- Runs between the rear posts of a media cabinet, under the shelf's rear edge. It also takes the upper screws of the lower back.
- Datum: middle of the span, on the plane where the shelf rests; distances back from the rail's front plane.
- Posts 1,294 mm apart, with mortises 8.2 mm thick, 17.2 mm high and 22.5 mm deep, centred 12.5 mm below the datum and 11 mm back.
- Two partitions under the shelf end at the front plane, with 476 mm clear between them.
- The lower back's lip lies on the plane 22 mm back. Its screws enter 19 mm, at ±170 and ±500 mm, 12.5 mm down. Its thicker part begins 25.5 mm down.
- Load: up to 230 N at mid-span, from the television through a divider on the shelf.
- Heated rooms; 600 a year.

Between the partitions the rail acts as a short beam. With 230 N in the middle of 476 mm, a 22 x 25 mm section sees 230 × 476 / 4 / 2,292 mm³ = 12 MPa, even without help from the shelf glued on top. Maple carries that easily. Over the full 1,294 mm such a rail would bend far too much, so it relies on the partitions holding the shelf.

The 25 mm height leaves 0.5 mm above the thick part of the back. The 22 mm thickness fills the space between the partitions and the back's lip.

It is sawn, moulded to section with 1.5 mm rounded edges, then tenoned at both ends with a disc cutter: 8 x 17 mm, 22 mm long, with 4 mm shoulders above and below.

Four 2.8 mm pilot holes, 19.5 mm deep, enter the rear face at mid-height, where bending stress is lowest. They stop short of the front face.

The part in OpenSCAD (millimetres):

```openscad
/*
Rear waist rail.

The origin is at mid-span on the underside: 25 mm below the plane where the shelf rests, 11 mm back from the front plane.
*/

$fn = 96;

WIDTH = 1390;
POST = 48;
FRAME_T = 22;
EASE = 1.5;  // radius on the long edges of moulded stock
RAIL_H = 25;
SPAN = WIDTH - 2 * POST;
PILOT = 2.8;
PILOT_DEPTH = 19.5;
BACK_SCREWS_X = [-500, -170, 170, 500];
TENON = 8;
REACH = 22;
SHOULDER = 4;
EPS = 0.01;

// Moulded stock along x, with eased edges.
module stick(length, thick, high) {
    translate([0, 0, high / 2])
        rotate([90, 0, 90])
            linear_extrude(height = length, center = true)
                offset(r = EASE)
                    square([thick - 2 * EASE, high - 2 * EASE], center = true);
}

// A rail along x with a tenon at each end; +y is the inside of the case.
module rail() {
    stick(SPAN, FRAME_T, RAIL_H);
    translate([0, 0, RAIL_H / 2])
        cube([SPAN + 2 * REACH, TENON, RAIL_H - 2 * SHOULDER], center = true);
}

difference() {
    rail();
    for (x = BACK_SCREWS_X)
        translate([x, -FRAME_T / 2 - EPS, RAIL_H / 2])
            rotate([-90, 0, 0])
                cylinder(d = PILOT, h = PILOT_DEPTH + EPS);
}
```
